- A bearing housing across a crane boom's nose. One carries the tilting head, another a pair of guide links.
- It is welded through two 10 mm plates whose inner faces are 80 mm apart.
- From each end it takes a bronze bush: 25 bore, 31 outside, 25 long, with a flange 38 wide and 2.5 thick.
- The links or lugs outside have their inner faces 106 mm apart and must swing freely.
- Load: up to about 70 kN across the pin when the tilt cylinder pushes at the hydraulic relief pressure, shared by both bushes.
- At one of the two places, a length sensor's wire is held by an M5 screw at mid-length. Its pull is light.
- Outdoor use, greased by the bushes' own lubricant.
- Two per machine, 80 a year.

If the pin ran straight in the plates, 35 kN on 10 × 25 mm would make 140 MPa in a moving joint. A boss long enough for two 25 mm bushes brings that down to 56 MPa on bronze.

Between the lugs there are 106 mm. Two flanges take 5, and a boss of 100 mm leaves 0.5 mm of play on each side. It is turned from S355, which welds readily to the plates, at 45 mm outside and 31 mm bore. That leaves a 7 mm wall round the bushes. The bore is finished after welding, since the heat closes and bends it. Chamfers of 1 mm at the ends lead the bushes in.

The M5 hole sits at mid-length and breaks into the bore between the bushes, clear of both. Both bosses have it, so there is one part to make.

The model, in FreeCAD:

```python
"""Nose boss."""

import FreeCAD as App
import Part
from FreeCAD import Vector

INNER_B = 80
NOSE_T, NOSE_BOSS_D, NOSE_BOSS_BORE = 10, 45, 31
NOSE_OUT = INNER_B / 2 + NOSE_T
X = Vector(1, 0, 0)


def half_section(*points):
    """The half section of a turned piece, as (radius, z)."""
    corners = [Vector(r, 0, z) for r, z in points]
    return Part.Face(Part.makePolygon(corners + corners[:1]))


def sleeve(outer, bore, length, c=0.5):
    """Half section of a ring with chamfered ends."""
    a, b = bore / 2, outer / 2
    return half_section((a + c, 0), (b - c, 0), (b, c), (b, length - c), (b - c, length), (a + c, length), (a, length - c), (a, c))


def make_nose_boss():
    profile = sleeve(NOSE_BOSS_D, NOSE_BOSS_BORE, 2 * NOSE_OUT, 1)
    boss = profile.revolve(Vector(0, 0, 0), Vector(0, 0, 1), 360)
    # the screw for the length sensor's wire
    wire_hole = Part.makeCylinder(5 / 2, NOSE_BOSS_D, Vector(0, 0, NOSE_OUT), -X)
    return boss.cut(wire_hole)


result = make_nose_boss()
Part.show(result)
```
